- Two of these carry the rocking thumb paddle of an air tool, one at each end.
- Datum: the face of the fixed lug, z = 0, positive toward the paddle, on the pivot's axis.
- Lug: 3.5 mm hole, 5 mm deep at one end of the tool and 6.7 mm, right through, at the other. The lug is rounded about the pivot, to 4.5 mm at the first end and 4 mm at the other.
- Paddle: end face at z = 1.7, with a 3.5 mm hole 6 mm deep. Its hub is 6 mm across.
- The paddle rocks 12 degrees each way and mustn't rub on the lugs.
- It goes on lengthwise, between the lugs, before the second lug is screwed down. Nothing else may be needed to hold the pin.
- Load: up to about 250 N across one pin, when a 150 N press on a corner of the paddle levers it over its stop.
- Sweat, oil and damp.
- 16,000 a year.

A plain pin could creep into the deeper hole and let the paddle go. A collar in the middle prevents that: it is trapped in the 1.7 mm gap and also keeps the paddle off the lug. It is 1.4 mm thick, which leaves 0.3 mm of play, and 6 mm across, flush with the paddle's hub.

The stubs are 3.4 mm thick, so they turn freely in the 3.5 mm holes. Each is 4.3 mm long and doesn't bottom even in the 5 mm hole. 250 N puts 250 / 9.1 = 27 MPa of shear in a stub. Bending is worse: the load crosses the 1.7 mm gap and bears a little way inside each hole, about 1.5 mm from the collar's middle, which makes 250 × 1.5 / 3.86 = 97 MPa. C10C yields at about 200 MPa, so soft steel will do. Both ends are alike, and the pin can't go in the wrong way round.

At 16,000 a year it pays to head them: the collar is upset in the middle of a wire slug of C10C, with no chips. Tumbling takes off the burrs, and 5 µm of zinc keeps off rust.

The model, in FreeCAD:

```python
"""Paddle pin. Z runs along it from the collar's middle, which lies 0.7 mm from the lug's face when the collar rests there."""

import FreeCAD as App
import Part
from FreeCAD import Vector

PIVOT_D = 3.5
PIN_COLLAR_D, PIN_COLLAR_T, PIN_STUB = 6, 1.4, 4.3

PIN_HALF = [
    (PIN_COLLAR_D / 2, PIN_COLLAR_T / 2),
    (PIVOT_D / 2 - 0.05, PIN_COLLAR_T / 2),
    (PIVOT_D / 2 - 0.05, PIN_COLLAR_T / 2 + PIN_STUB - 0.3),
    (PIVOT_D / 2 - 0.3, PIN_COLLAR_T / 2 + PIN_STUB),
    (0, PIN_COLLAR_T / 2 + PIN_STUB),
]
PADDLE_PIN = [(r, -z) for r, z in PIN_HALF[::-1]] + PIN_HALF

profile = Part.makePolygon([Vector(r, 0, z) for r, z in PADDLE_PIN + PADDLE_PIN[:1]])
pivot = Part.Face(profile).revolve(Vector(0, 0, 0), Vector(0, 0, 1), 360)

result = pivot
Part.show(result)
```
